Two taper roller bearings in a barrel are set by how far their end covers press the outer rings in. What goes between cover and barrel is yours to design.

Both cover and barrel end are 488 mm across, with eight M16 screws on a 440 circle. The bearing's outer ring, 400 across, stands out of the barrel through the gap and into the cover. The gap is 1 mm as drawn, but the fitter must be able to choose anything from 0.4 to 1.5 mm.

The cover also has four open 9 mm holes on the same 440 circle, midway between screws, and grease must not leave by them. A machine has four such joints; we build two machines a year.

The setting is chosen at fitting, so the piece should be cheap and come in several thicknesses. A flat ring laser cut from cold-rolled DC01 is the base: such sheet is even in thickness and cheap. The nominal one is 1 mm. But stock sheet comes in steps of about 0.1 mm, and wider ones above 1 mm, which is too coarse to set bearings. So rings of the same outline in 0.05, 0.1 and 0.2 mm stainless foil must be cut too. Laid on DC01 rings of 0.4, 0.7, 1 and 1.2 mm, they give every 0.05 mm from 0.4 to 1.5 mm. The fitter measures the pack with a micrometer, as sheet varies by some hundredths from its nominal thickness.

It is a full ring, not separate packs at the screws. That supports the cover all round and shuts the four 9 mm holes against the barrel's end.

Outside it matches the barrel at 488. The bore is 402, so it passes the 400 mm bearing ring with 1 mm all round and never gets pinched under it. Eight 17.5 mm holes on the 440 circle clear the M16 screws. Burrs must come off, since they would add to the setting.

CAD program (CadQuery, mm):

```python
"""Gland shim."""

import math
import cadquery as cq

CLEAR = {3: 3.2, 4: 4.5, 5: 5.5, 6: 6.6, 8: 9, 10: 11, 12: 13.5, 16: 17.5, 20: 22, 24: 26}  # ISO 273
LEAD_IN = 1
BEARING_D = 400
BARREL_D = 488
SHIM_T = 1  # shims under the glands set the bearings: 0.4 to 1.5, chosen at fitting
GLAND_CIRCLE = 440
GLAND_SCREWS = 8


def polar(radius, angle):
    return radius * math.cos(math.radians(angle)), radius * math.sin(math.radians(angle))


def circle_of(d, count, start=None):
    """Evenly spaced points, half a step off the x axis unless an angle is given."""
    return [polar(d / 2, (180 / count if start is None else start) + 360 * k / count) for k in range(count)]


result = (
    cq.Workplane("XY")
    .circle(BARREL_D / 2)
    .circle(BEARING_D / 2 + LEAD_IN)
    .pushPoints(circle_of(GLAND_CIRCLE, GLAND_SCREWS))
    .circle(CLEAR[16] / 2)
    .extrude(SHIM_T)
)
```
